Warm air and the remote-control plug leave a pump converter's case through this wall, of which 400 a year are needed. Seen from outside and measured from the case's lower left corner, it fills an opening from 7.9 to 173.3 mm across and 2.7 to 269.3 mm up, with M3 threads in the earthed aluminium frame behind it at 29 and 166 mm across, 16 and 256 mm up, and a D-sub 9 connector, 30.8 x 12.5 mm over its flange, standing upright at (21, 65). The power supply inside has its own fan and loses up to 600/0.85 - 600 = 106 W, cool air enters another wall between 35 and 105 mm up, the air may warm by 15 K, and no finger may reach the live parts.

To carry off 106 W at a rise of 15 K takes 106/(1.2 x 1,005 x 15) = 0.0059 m³/s, or 5.9 l/s. Fourteen slots of 70 x 4 mm give about 3,900 mm², so the air leaves at only 1.5 m/s. They lie between 165 and 235 mm up, 130 mm above the inlet slots from middle to middle, so the warm air's own rise helps the flow a little. It gives under 0.1 Pa, where 1.5 m/s takes about 1.4 Pa at the least, so a fan has to drive the air. The power supply's own fan can't, as it draws from the case and blows back into it. Without another fan the case therefore misses the 15 K at full load, so the inlet wall's designer is asked for a 120 mm fan behind the slots there, to blow 5.9 l/s in and out through this wall. A finger does not enter 4 mm, and 5 mm of metal stays between slots.

The connector's opening is 15 x 33 mm, about 1 mm clear of the flange all round, which takes up the position of the board behind it.

The panel is laser-cut from 5052-H32 sheet and powder-coated. At 2.66 mm the sheet keeps 1 mm of straight hole under each 1.66 mm countersink, so the four M3 screws sit flush. A gap of 0.3 mm on each edge lets the coated panel drop in.

Coated all over, this metal wall would have no sure path to earth if a mains wire comes loose inside. The four countersinks, 6.7 mm across, are therefore masked from the powder, so that the screws' heads bear on bare metal and earth the wall through the frame.

The part in FreeCAD (millimetres):

```python
"""Rear panel, seen from outside. The case's lower left corner is at x = 174, y = 0."""

import FreeCAD as App
import Part
from FreeCAD import Vector

CLEAR = {3: 3.4, 4: 4.5, 5: 5.5, 6: 6.6, 8: 9}
PLATE_T = 7.94
CASE_X0 = -350
CASE_X1 = -174
CASE_H = 272
PANEL_T = 2.66
INNER_X0 = CASE_X0 + PANEL_T
INNER_X1 = CASE_X1 - PLATE_T
INNER_TOP = CASE_H - PANEL_T
SEAM = 0.3  # round the panels that lie between others
FACE_SCREW_X = (-340, -203)
FACE_SCREW_Z = 256
BOARD_AT = (34, 73)
STANDOFF_H = 5
REMOTE_Y = -8
REAR_POINTS = [(-x, z) for z in (FACE_SCREW_Z, CASE_H - FACE_SCREW_Z) for x in FACE_SCREW_X]
DOWN = Vector(0, 0, -1)


def sunk_hole(x, y, d, depth):
    top = Vector(x, y, 0)
    hole = Part.makeCylinder(CLEAR[d] / 2, depth, top, DOWN)
    return hole.fuse(Part.makeCone(1.12 * d, 0, 1.12 * d, top, DOWN))  # 90 degrees


def panel(x0, x1, y0, y1, screws, t=PANEL_T):
    """A flat panel with its outer face on z = 0."""
    plate = Part.makeBox(x1 - x0, y1 - y0, t, Vector(x0, y0, -t))
    return plate.cut([sunk_hole(x, y, 3, t) for x, y in screws])


def slot(x, y, length, width):
    """A cutter for an upright slot, centred on x, y."""
    r = width / 2
    h = length / 2 - r
    outline = Part.Wire([
        Part.LineSegment(Vector(x + r, y - h, 0), Vector(x + r, y + h, 0)).toShape(),
        Part.Arc(Vector(x + r, y + h, 0), Vector(x, y + h + r, 0), Vector(x - r, y + h, 0)).toShape(),
        Part.LineSegment(Vector(x - r, y + h, 0), Vector(x - r, y - h, 0)).toShape(),
        Part.Arc(Vector(x - r, y - h, 0), Vector(x, y - h - r, 0), Vector(x + r, y - h, 0)).toShape(),
    ])
    return Part.Face(outline).extrude(Vector(0, 0, -PANEL_T))


def rounded_opening(x, y, width, height, radius):
    """A cutter for a rectangle with round corners, centred on x, y."""
    box = Part.makeBox(width, height, PANEL_T, Vector(x - width / 2, y - height / 2, -PANEL_T))
    corners = [e for e in box.Edges if e.BoundBox.ZLength > PANEL_T / 2]
    return box.makeFillet(radius, corners)


# The countersinks are masked from the powder, so that the screws earth the panel
rear = panel(SEAM - INNER_X1, -INNER_X0 - SEAM, PANEL_T + SEAM, INNER_TOP - SEAM, REAR_POINTS)
openings = [slot(270 + 9 * (i - 6.5), 200, 70, 4) for i in range(14)]  # warm air leaves here
openings.append(  # D-sub 9 for remote control
    rounded_opening(STANDOFF_H - INNER_X1 + 8, BOARD_AT[1] + REMOTE_Y, 15, 33, 1.5)
)

result = rear.cut(openings)
Part.show(result)
```
